Four columns tie the press's upper beam to its lower body and take the pressing force. Each pressing point gives 80 kN, both at once, so a column is pulled with 2 × 80 / 4 = 40 kN at every punch. The joints must never open.

Heights are from the body's seat:
- **Body:** a 40 mm pilot bore, 14 deep, then an M36 × 4 thread down to 62.
- **Deck:** 3 mm sheet on the seat, with a 73 mm opening.
- **Beam:** underside at 240, 163 high, with a 40 mm bore right through.
- **Ceiling:** 3 mm sheet on top of the beam, with a 31 mm hole.

At one column, cables must get from the body to above the beam, and at another an oil line. The body's ways are 16 mm wide. All should be interchangeable: 160 a year. They stand in powder and are wiped often.

A column tightened harder than it is ever pulled keeps its joints shut, so I preload each end to 80 kN against a pull of 40 kN. It is turned from C45, gun-drilled, and chromed against wear and wiping.

- **Middle:** 72 mm across and 240 mm long between shoulders. The shoulders bear on about 2,700 mm², or 30 MPa at 80 kN. The pressing force stretches this length by only 0.012 mm.
- **Ends:** M36 × 4 screws into the body. M30 × 2 passes the ceiling's 31 mm hole and takes a washer, 56 mm across and 4 mm thick, and a nut on top. Without the washer the nut would hardly reach past the beam's 40 mm bore. Pilots of 39.96 mm centre both joints.
- **Bore:** 16 mm through, in all four, so any column can carry cables or oil. Sharp mouths would chafe the lines that bend over them, so both are rounded by 2 mm.
- **Weakest section:** the upper thread relief, 27 mm outside and 16 mm inside. 80,000 / 371.5 = 215 MPa, and 323 MPa if the whole 40 kN were added. Normalised C45 this thick yields at about 305 MPa. But while the joint is shut, the beam's metal round the neck is about twice as stiff as the neck, so only a third of the pull is added: 93,300 / 371.5 = 251 MPa, which holds.
- **Spanner flats:** 32 mm across, at the top of the neck. The beam hides them.

CAD program (build123d, mm):

```python
"""Column."""

from build123d import *

ADD = Mode.ADD
CUT = Mode.SUBTRACT
HERE = [Location()]
PLATE = 3.04
DECK_Z = 1038
UNDER_DECK = DECK_Z - PLATE
COLUMN_D = 72
COLUMN_PILOT = 40
BEAM_Z = 1275
COLUMN_L, COLUMN_FOOT, COLUMN_NECK, COLUMN_HEAD = BEAM_Z - UNDER_DECK, 55, 155, 200  # between the shoulders, and beyond them
COLUMN_STUD, COLUMN_END, COLUMN_SPIGOT, COLUMN_RELIEF = (36, 4), (30, 2), 12, 8  # a column's threads, each tightened to 80 kN
COLUMN_FLATS, COLUMN_FLAT_L = 32, 30  # for the spanner, at the top of the neck
RISER_D = 16
FIT = 0.02


def outline(plane, points):
    """A closed sketch through points (u, v), or (u, v, radius) where the corner is rounded."""
    with BuildSketch(plane) as sketch:
        with BuildLine():
            Polyline(*[p[:2] for p in points], close=True)
        make_face()
        for u, v, r in (p for p in points if len(p) == 3):
            fillet(sketch.vertices().sort_by_distance((u, v, 0))[0], r)
    return sketch.sketch


def block(x0, x1, y0, y1, z0, z1, mode=ADD):
    with Locations(((x0 + x1) / 2, (y0 + y1) / 2, (z0 + z1) / 2)):
        Box(abs(x1 - x0), abs(y1 - y0), abs(z1 - z0), mode=mode)


def boss(d, z0, z1, at=HERE, mode=ADD):
    """A cylinder from z0 to z1 at each point or place."""
    with Locations(*at), Locations((0, 0, (z0 + z1) / 2)):
        Cylinder(d / 2, abs(z1 - z0), mode=mode)


def bore(d, z0, z1, at=HERE):
    boss(d, z0, z1, at, CUT)


def turned(profile, mode=ADD):
    """A profile (r, z) revolved about z."""
    revolve(outline(Plane.XZ, profile), Axis.Z, mode=mode)


def relief(d, pitch, end):
    """The step of a thread's run-out groove, DIN 76."""
    return d - 1.5 * pitch, end


neck, top, stud, end, pilot, r = COLUMN_L + COLUMN_NECK, COLUMN_L + COLUMN_HEAD, COLUMN_STUD[0] / 2, COLUMN_END[0] / 2, COLUMN_PILOT / 2 - FIT, COLUMN_D / 2
(low, z0), (high, z1) = relief(*COLUMN_STUD, -COLUMN_SPIGOT - COLUMN_RELIEF), relief(*COLUMN_END, neck + COLUMN_RELIEF)
with BuildPart() as p:  # threaded ends with rounded reliefs, spanner flats and the bore for cables and oil
    turned([(0, -COLUMN_FOOT), (stud - 2.5, -COLUMN_FOOT), (stud, 2.5 - COLUMN_FOOT), (stud, z0), (low / 2, z0, 2), (low / 2, -COLUMN_SPIGOT, 2), (pilot, -COLUMN_SPIGOT), (pilot, 0),
            (r, 0), (r, COLUMN_L), (pilot, COLUMN_L), (pilot, neck), (high / 2, neck, 1.2), (high / 2, z1, 1.2), (end, z1), (end, top - 2), (end - 2, top), (0, top)])
    for s in (-1, 1):
        block(s * COLUMN_FLATS / 2, s * COLUMN_PILOT, -COLUMN_PILOT, COLUMN_PILOT, neck - COLUMN_FLAT_L, neck, CUT)
    bore(RISER_D, -COLUMN_FOOT, top)
    fillet(p.edges().filter_by(GeomType.CIRCLE).filter_by(lambda edge: abs(edge.radius - RISER_D / 2) < 0.01), 2)  # its mouths, so that they don't chafe the lines

result = p.part
```
